The controller board of a small teaching robot is also its top deck. Design its outline, thickness and the drilling listed here; tracks and remaining parts follow in the board layout.

Datum: middle of the axle, x rearward, y right, in mm. Pitch is 2.54 unless given.
- M4 bolts: (-38.2, ±19.7), (22, 0).
- Pins up to 0.64 square, rows along y: four at (-43.6, 0), six at (17.2, -12.7). Five spare holes of the same size along x at (-18.6, 18.2).
- 28-pin controller socket, rows 7.62 apart, along x, centred on (-4.3, -7.8).
- LEDs at (5.8, 12.5) and (12.4, 12.5); three-lead receiver at (17.8, 11.4); all along y.
- Capacitor, leads 5 apart along x, at (4.6, -15.7).
- Photoresistors at (-44.3, ±18.7), along y.
- Socket rows for plug-on boards lie at |y| = 24.13; a hand presses there with 50 N in all.
- Wheels start at |y| = 30.

1,500 a year.

The socket rows set the width: 54 mm leaves 2.9 outside each row and 3 to each wheel.

It is an ordinary two-layer FR4 board, 1.6 thick. If the 50 N falls in the middle of the 60.2 between front and rear bolts, the bending stress is 50 × 60.2/4 ÷ (54 × 1.6²/6) = 33 MPa, and the board sags about 0.6. Both are harmless. A press on one rear corner, out to the side of the single bolt there, is to be tested.

The main outline runs from x = -48.5 to 22.3, with 7 mm radii at the front. The rear bolt would break out of that edge, so a tail reaches back to 26.3 and leaves 2.15 behind its hole.

Holes follow the leads. A 0.64 square pin measures 0.91 across its corners and gets 1.0. LEDs and receiver get 0.9; the controller socket, capacitor and photoresistors 0.8. The M4 holes are 4.3.

The model, in build123d:

```python
"""Deck. The bare board, with the holes that the brief lists. x and y start at the middle of the axle, z at the board's underside."""

from build123d import *

M4_HOLE = 4.3
FRONT, REAR, WIDTH, FRONT_R = -48.5, 22.3, 54, 7
TAIL, TAIL_LEFT, TAIL_RIGHT, TAIL_SLANT, REAR_R = 26.3, -21.7, 10.8, 2.5, 1
BOLT_FRONT_X, BOLT_Y, BOLT_REAR_X = -38.2, 19.7, 22
FRONT_BOLTS = [(BOLT_FRONT_X, -BOLT_Y), (BOLT_FRONT_X, BOLT_Y)]
BOLTS = [*FRONT_BOLTS, (BOLT_REAR_X, 0)]
DECK_T = 1.6
PITCH = 2.54
PIN_HOLE, LED_HOLE, LEAD_HOLE = 1, 0.9, 0.8
CHIP_AT, CHIP_ROWS = (-4.3, -7.8), 3 * PITCH  # DIP-28
FILM_CAP_AT = (4.6, -15.7)
GREEN_LED_AT, YELLOW_LED_AT, RECEIVER_AT = (5.8, 12.5), (12.4, 12.5), (17.8, 11.4)
SPARE_HOLES_AT, SERIAL_AT, SONAR_SOCKET_AT = (-18.6, 18.2), (17.2, -5 * PITCH), (-43.6, 0)
EYE_X, EYE_Y = -44.3, 18.7
FILM_CAP_PITCH = 5


def row(count, centre=(0, 0), along="y", pitch=PITCH):
    """Evenly spaced points about a centre."""
    steps = [(k - (count - 1) / 2) * pitch for k in range(count)]
    return [(centre[0] + s, centre[1]) if along == "x" else (centre[0], centre[1] + s) for s in steps]


def chip_pins(centre=(0, 0)):
    return [p for middle in row(2, centre, pitch=CHIP_ROWS) for p in row(14, middle, "x")]


def header_pins():
    """DTR, TX, RX, the programming cable's 5 V, battery plus (in the way of CTS, which no upload uses) and ground."""
    return row(6, SERIAL_AT)


half = WIDTH / 2
with BuildPart() as deck:
    with BuildSketch() as plan:
        Polygon((FRONT, -half), (REAR, -half), (REAR, TAIL_LEFT - TAIL_SLANT), (TAIL, TAIL_LEFT), (TAIL, TAIL_RIGHT),
                (REAR, TAIL_RIGHT + TAIL_SLANT), (REAR, half), (FRONT, half), align=None)
        fillet(plan.vertices().group_by(Axis.X)[0], FRONT_R)
        fillet(plan.vertices().filter_by_position(Axis.X, REAR - 0.1, REAR + 0.1), REAR_R)
        with Locations(*BOLTS):
            Circle(M4_HOLE / 2, mode=Mode.SUBTRACT)
        with Locations(*row(5, SPARE_HOLES_AT, "x"), *row(4, SONAR_SOCKET_AT), *header_pins()):
            Circle(PIN_HOLE / 2, mode=Mode.SUBTRACT)
        with Locations(*row(2, GREEN_LED_AT), *row(2, YELLOW_LED_AT), *row(3, RECEIVER_AT)):
            Circle(LED_HOLE / 2, mode=Mode.SUBTRACT)
        with Locations(*chip_pins(CHIP_AT), *row(2, FILM_CAP_AT, "x", FILM_CAP_PITCH), *row(2, (EYE_X, -EYE_Y)), *row(2, (EYE_X, EYE_Y))):
            Circle(LEAD_HOLE / 2, mode=Mode.SUBTRACT)
    extrude(amount=DECK_T)

result = deck.part
```
